The drive wheel of a 100 kg robot turns on a stub axle that must carry the wheel by itself, so that the gearbox behind sees torque only. This part holds the axle's bearings to the frame. Need: 200 a year.

Measured outward from the outer face of an 8 mm frame plate:
- the plate has a 70 mm bore, whose back 3 mm take the gearbox's own pilot, and four M8 threads on a 106 mm circle;
- the gearbox behind it is held by four M6 screws on 100 mm, 45° from those, put in from the wheel side;
- bearings 25 x 52 x 15 mm start at 2 and 43 mm, and a 35 x 52 x 7 mm lip seal sits directly outside them;
- the wheel's middle is at 78 mm, and its hub widens past the seal at 67 mm;
- wheel load is 350 N, tripled over sills, plus 350 N sideways at the tyre, 200 mm from the axle;
- the body shell drops over it with a slot 136 mm wide.

Everything here is round about one axis, so I turn it from 6061-T6 bar. At the flange's root, the load makes 1,050 x 0.068 + 350 x 0.2 = 141 N m. The body there is 70 mm outside and 52 mm inside, which gives about 6 MPa, so aluminium does well.

A spigot 4 mm long and 0.04 mm under the plate's bore centres the housing. The flange is 128 mm across and 10 mm thick. It passes the shell's slot with 4 mm a side and takes both bolt circles, so the M6 screws clamp housing, plate and gearbox together.

The bearing seats are 52.015 mm. The load stays still on the outer rings, so they may slide in, while the turning inner rings need the tight fit. A land 26 mm long between the seats gives each bearing a shoulder. The outer seat simply runs on to take the seal, and the body ends at 65 mm, 2 mm short of the hub's shoulder.

The model, in OpenSCAD:

```openscad
// Bearing housing. Seats for two 6205 bearings and the lip seal.

$fn = 192;
eps = 0.01;

CLEAR = [[3, 3.4], [4, 4.5], [5, 5.5], [6, 6.6], [8, 9], [10, 11]];
H7 = 0.015;
HOUSING_D = 128;
HOUSING_FLANGE = 10;
HOUSING_PILOT = 70;
HOUSING_PCD = 106;
REDUCER_PCD = 100;
WHEEL_BEARING = [25, 52, 15];
WHEEL_BEARINGS_AT = [2, 43];
WHEEL_SEAL = [35, 52, 7];

seat = (WHEEL_BEARING[1] + H7) / 2;
near = WHEEL_BEARINGS_AT[0];
far = WHEEL_BEARINGS_AT[1];
width = WHEEL_BEARING[2];
pilot = HOUSING_PILOT / 2 - 0.02;
end = far + width + WHEEL_SEAL[2];

body = 35;        // outer radius of the bearing tube
shoulder = 3;     // height of the shoulder between the bearings
edge = 0.5;       // chamfer on the seats, pilot and flange
body_edge = 1;    // chamfer on the end of the tube
root = 3;         // fillet between flange and tube

module circle_of(pcd, count, z, start = 0) {
    for (k = [0 : count - 1])
        rotate([0, 0, start + 360 * k / count])
            translate([pcd / 2, 0, z])
                children();
}

// A hole along -z, open at both ends.
module drill(d, depth) {
    translate([0, 0, -depth - eps])
        cylinder(d = d, h = depth + 1 + eps);
}

module profile() {
    polygon(concat(
        [
            [seat, -4 + edge], [seat + edge, -4],
            [pilot - edge, -4], [pilot, -4 + edge],
            [pilot, 0],
            [HOUSING_D / 2 - edge, 0], [HOUSING_D / 2, edge],
            [HOUSING_D / 2, HOUSING_FLANGE - edge], [HOUSING_D / 2 - edge, HOUSING_FLANGE]
        ],
        [
            for (i = [0 : 24])
                let (a = 270 - 90 * i / 24)
                    [body + root + root * cos(a), HOUSING_FLANGE + root + root * sin(a)]
        ],
        [
            [body, end - body_edge], [body - body_edge, end],
            [seat + edge, end], [seat, end - edge],
            [seat, far],
            [seat - shoulder, far],
            [seat - shoulder, near + width],
            [seat, near + width]
        ]
    ));
}

module housing() {
    difference() {
        rotate_extrude() profile();
        circle_of(HOUSING_PCD, 4, HOUSING_FLANGE)
            drill(lookup(8, CLEAR), HOUSING_FLANGE);
        circle_of(REDUCER_PCD, 4, HOUSING_FLANGE, 45)
            drill(lookup(6, CLEAR), HOUSING_FLANGE);
    }
}

housing();
```
